A cleaning robot's lower right side needs a cover that hides the running gear and carries two range sensors; 150 are needed a year, in spray and detergent. With y from the robot's front, z from the floor and x from its centreline, the seams lie at y 63, y 656 and z 259, a steel flange at x 278 offers M5 nuts at z 250, y 103, 275, 298 and 587, and z 207, y 587, and the bumper's groove, 23 deep between z 91 and 189, must run into the cover and fade out. The 160 mm wheel turns about y 520, z 80 and reaches x 262, nearly all of its lower half and the brush deck's end (y 325 to 415, up to z 135) stay open, and the sensors, with two 11 mm eyes 16 apart, look out at y 112, z 124 and y 444, z 184.

A large, shallow cover at 150 a year suits 4 mm ABS, vacuum formed over one tool, then routed, drilled and painted. Groove and sensor pocket have walls that all open outward, so the sheet lifts straight off.

The sheet lies on the flange, with its outside at x 282. That leaves 16 beside the wheel. The trimmed edge drops to z 78 over the wheel and covers most of its upper half. Ahead of it a notch rises to z 141, 6 above the part of the deck that must stay open.

The front sensor sits in the groove's band, which leans back 6 in 35 and so looks up by about 10 degrees. The rear one has a pocket 23 deep. Its nearest floor corner is 101 from the wheel's axis, clear of the tyre's 80. Edges stop 1 short of each seam's middle.

The model, in FreeCAD:

```python
"""Right skirt."""

import math

import FreeCAD as App
import Part
from FreeCAD import Vector

WALL, TOOL_R = 4, 2  # sheet as formed; edge radius of the forming tools
CORE = WALL + TOOL_R  # outer radius of the skin's edges
DRAFT, OVERRUN = 1.5, 18  # a tool runs on this far past the trimmed edge
SEAM = 1  # each panel stops this far short of a seam's middle
HALF_W = 282  # half the width over the side panels
SKIRT_Z, STEP_Z, LEDGE_Z, WAIST_Z, BAND_Z = 47, 91, 107, 142, 189  # levels of the bumper's waist
LEDGE_IN, WAIST_IN = 17, 23
BELT_Z = 259
SEAM_Y = 63
REAR_SEAM_Y = 656
BACK_FOOT_Z = 158
SKIRT_EDGE = [(226, SKIRT_Z), (329, 141), (416, 141), (479, 78), (588, 78), (REAR_SEAM_Y - SEAM, BACK_FOOT_Z)]
SKIRT_POCKET_X = 259
SKIRT_POCKET = [(410, 150), (474, 150), (474, 217), (410, 217)]
SKIRT_POCKET_FLOOR = [(420, 160), (458, 160), (458, 208), (420, 208)]
CLEAR = {3: 3.4, 4: 4.5, 5: 5.5, 6: 6.6, 8: 9}
UP = Vector(0, 0, 1)
DOWN = Vector(0, 0, -1)
LEFT = Vector(1, 0, 0)
AHEAD = Vector(0, -1, 0)
ASTERN = Vector(0, 1, 0)


# A plane is a pair: a point on it and its unit normal.
def facet(a, b, c, inner):
    """The plane through three corners, facing away from a point inside."""
    normal = (b - a).cross(c - a)
    normal.normalize()
    return (a, normal if normal.dot(a - inner) > 0 else normal * -1)


def leaning(point, normal, pull):
    """The plane, turned by the draft toward the way that its panel leaves the tool."""
    way = normal + pull * math.tan(math.radians(DRAFT))
    way.normalize()
    return (point, way)


def faceted(planes, inset=0):
    """The block that the planes bound, each of them moved in by inset."""
    block = Part.makeBox(1600, 1600, 1600, Vector(-800, -400, -300))
    for point, normal in planes:
        outside = Part.makeBox(6000, 6000, 3000, Vector(-3000, -3000, 0))
        outside.Placement = App.Placement(point - normal * inset, App.Rotation(UP, normal))
        block = block.cut(outside)
    return block.Solids[0]


def dent(rim, floor, face):
    """What a sensor pocket, from a rim on the face to a floor, takes from a panel's core."""
    middle = sum(rim + floor, Vector()) * (1 / (2 * len(rim)))
    sides = [facet(rim[k - 1], rim[k], floor[k], middle) for k in range(len(rim))]
    point, normal = face
    return faceted([*sides, facet(*floor[:3], middle), (point - normal * 2, normal)], -CORE)


def grown(core, amount):
    return core.makeOffsetShape(amount, 0.0001, inter=True, join=0)


def bore(point, normal, d, depth):
    return Part.makeCylinder(d / 2, 2 * depth, point - normal * depth, normal)


SIDE = (Vector(HALF_W, 0, 0), LEFT)
BAND_MID = (LEDGE_Z + WAIST_Z) / 2
SKIRT_SCREWS = [Vector(HALF_W, y, BELT_Z - 9) for y in (103, 275, 298, 587)] + [Vector(HALF_W, 587, 207)]
BAND_UP = Vector(LEDGE_IN - WAIST_IN, 0, WAIST_Z - LEDGE_Z)
BAND_UP.normalize()
# place, normal and the way from eye to eye
RANGERS = [(Vector(HALF_W - (LEDGE_IN + WAIST_IN) / 2, 112, BAND_MID), ASTERN.cross(BAND_UP), BAND_UP),
           (Vector(SKIRT_POCKET_X, 444, 184), LEFT, UP)]
RANGER_EYES = (-8, 8)
RANGER_D = 11


def side_blank(z0, z1, depth):
    ends = [leaning(Vector(HALF_W, SEAM_Y - OVERRUN, 0), AHEAD, LEFT),
            leaning(Vector(HALF_W, REAR_SEAM_Y + OVERRUN, 0), ASTERN, LEFT),
            leaning(Vector(HALF_W, 0, z0 - OVERRUN), DOWN, LEFT),
            leaning(Vector(HALF_W, 0, z1 + OVERRUN), UP, LEFT)]
    return faceted([SIDE, *ends, (Vector(HALF_W - depth, 0, 0), LEFT * -1)], CORE)


def skirt_outline():
    """The trimmed outline, as a block that reaches 30 to either side of the panel's face."""
    corners = [(SEAM_Y + SEAM, SKIRT_Z), *SKIRT_EDGE, (REAR_SEAM_Y - SEAM, BELT_Z - SEAM), (SEAM_Y + SEAM, BELT_Z - SEAM)]
    points = [Vector(HALF_W - 30, y, z) for y, z in corners]
    block = Part.Face(Part.makePolygon(points + points[:1])).extrude(Vector(60, 0, 0))
    rounded = [e for e in block.Edges
               if any((e.CenterOfMass - Vector(HALF_W, y, z)).Length < 0.01 for y, z in SKIRT_EDGE[1:3])]
    return block.makeFillet(5, rounded)


def skirt_core():
    tip = Vector(HALF_W, 290, BAND_Z)
    ledge_end = Vector(HALF_W - LEDGE_IN, 158, LEDGE_Z)
    hollow = Vector(HALF_W, 100, WAIST_Z)
    run_out = [facet(tip, Vector(HALF_W - WAIST_IN, 171, WAIST_Z), ledge_end, hollow),
               facet(tip, ledge_end, Vector(HALF_W, 171, STEP_Z), hollow)]
    # the three facets of the waist: ledge, sensor band and overhang
    corners = [Vector(HALF_W - depth, 0, z)
               for depth, z in ((0, STEP_Z), (LEDGE_IN, LEDGE_Z), (WAIST_IN, WAIST_Z), (0, BAND_Z))]
    waist = [facet(a, a + ASTERN, b, hollow) for a, b in zip(corners, corners[1:])]
    core = side_blank(SKIRT_Z, BELT_Z, 42)
    core = core.cut(faceted([*waist, *run_out, SIDE], -CORE))
    core = core.cut(dent([Vector(HALF_W, *p) for p in SKIRT_POCKET],
                         [Vector(SKIRT_POCKET_X, *p) for p in SKIRT_POCKET_FLOOR], SIDE))
    return core.Solids[0]


def make_left_skirt():
    core = skirt_core()
    panel = skirt_outline().common(grown(core, CORE)).cut(grown(core, TOOL_R))
    holes = [bore(p, LEFT, CLEAR[5], 7) for p in SKIRT_SCREWS]
    holes += [bore(p + way * eye, normal, RANGER_D + 0.5, 6) for p, normal, way in RANGERS for eye in RANGER_EYES]
    for hole in holes:
        panel = panel.cut(hole)
    return panel.removeSplitter()


part = make_left_skirt()

result = part.mirror(Vector(0, 0, 0), Vector(1, 0, 0))
Part.show(result)
```
